- Holds the cable harness where it leaves a robot's shoulder and begins to flex.
- Datum: shoulder axis, on the outer face of a side plate, x forward, y up, mm. The plate's rear edge is at x -125 at y 0.
- The harness is a sleeve of 26 mm diameter. It must be held with a cable tie at x -146, y 0, running rearward.
- Two screws can be shared: an M5 at (-123, 21) and an M12 at (-134, 47).
- A welded ring of 115 mm outer radius stands on the same face.
- The moving harness pulls with up to 50 N in any direction.
- Dry hall; 200 a year.

The tie point lies 21 mm behind the edge of the side plate, so the bracket is a flat plate with a tongue. The tongue is 20 mm wide and runs to x -158, 12 mm past the tie. With 50 N square to it, toward the plate, the bending is 1.05 N m on a section of 30 mm³: 35 MPa in 3 mm S235. Pulled away from the plate, the bracket bends about the M5 screw, 31 mm from the tie: 1.56 N m. Even if the neck above the tongue took all of that, on 16.7 mm of width and 25 mm³, it would see 62 MPa, against a yield point of 235 MPa.

Both edges of the tongue have a notch at x -146, 6 mm wide and 2 mm deep, for a 4.8 mm tie. With plain edges, only friction would keep a rearward pull of 50 N from sliding the tie off the end. The notches leave 16 mm of width and 24 mm³, but they end 3 mm from the middle of the tie, where 50 N bends the tongue with only 0.15 N m: 6 MPa.

I use both existing screws. One alone would let the harness swing the bracket round. The front edge stops at x -117, which keeps it 2 mm clear of the ring, but not of a weld round the ring's outside: a fillet with a leg of 5 mm would lie under the bracket up to y 27 and hold it off the plate. The edge can't go further back, because the M5 hole has only 3 mm of metal in front of it. I therefore ask the side plate's designer to leave out the ring's outside weld behind the shoulder axis from y -15 to y 32, which is 47 mm of its 723.

It is laser-cut and needs no bend. All corners are rounded to 4 mm, those of the notches to 0.5 mm, and the part is tumbled, because a sharp edge would cut the tie or the sleeve as the arm works. Blackening is enough protection in a dry hall.

The model, in OpenSCAD:

```openscad
// Harness bracket. z = 0 is its outer face; the face at z = 3 lies on the side plate.

$fn = 96;
eps = 0.01;

CLEAR_5 = 5.5;
CLEAR_12 = 13.5;
BUFFER_AT = [-134, 47];
BRACKET_HOLE = [-123, 21];
BRACKET_TIE = -146;
TIE_NOTCH = [6, 2];  // width and depth, for a 4.8 mm tie
THICKNESS = 3;

// rounds the inner corners, then the outer ones
module rounded(r) {
    offset(r = r) offset(delta = -r)
        offset(r = -r) offset(delta = r)
            children();
}

module plan() {
    rounded(0.5)
        difference() {
            rounded(4)
                polygon([
                    [-117, -10], [-117, 61], [-147, 61], [-147, 40], [-131, 10],
                    [BRACKET_TIE - 12, 10], [BRACKET_TIE - 12, -10]
                ]);
            // keep the tie from sliding off the tongue
            for (y = [10, -10])
                translate([BRACKET_TIE, y])
                    square([TIE_NOTCH[0], 2 * TIE_NOTCH[1]], center = true);
        }
}

module drill(place, d) {
    translate([place[0], place[1], -eps])
        cylinder(d = d, h = THICKNESS + 2 * eps);
}

difference() {
    linear_extrude(THICKNESS) plan();
    drill(BRACKET_HOLE, CLEAR_5);
    drill(BUFFER_AT, CLEAR_12);
}
```
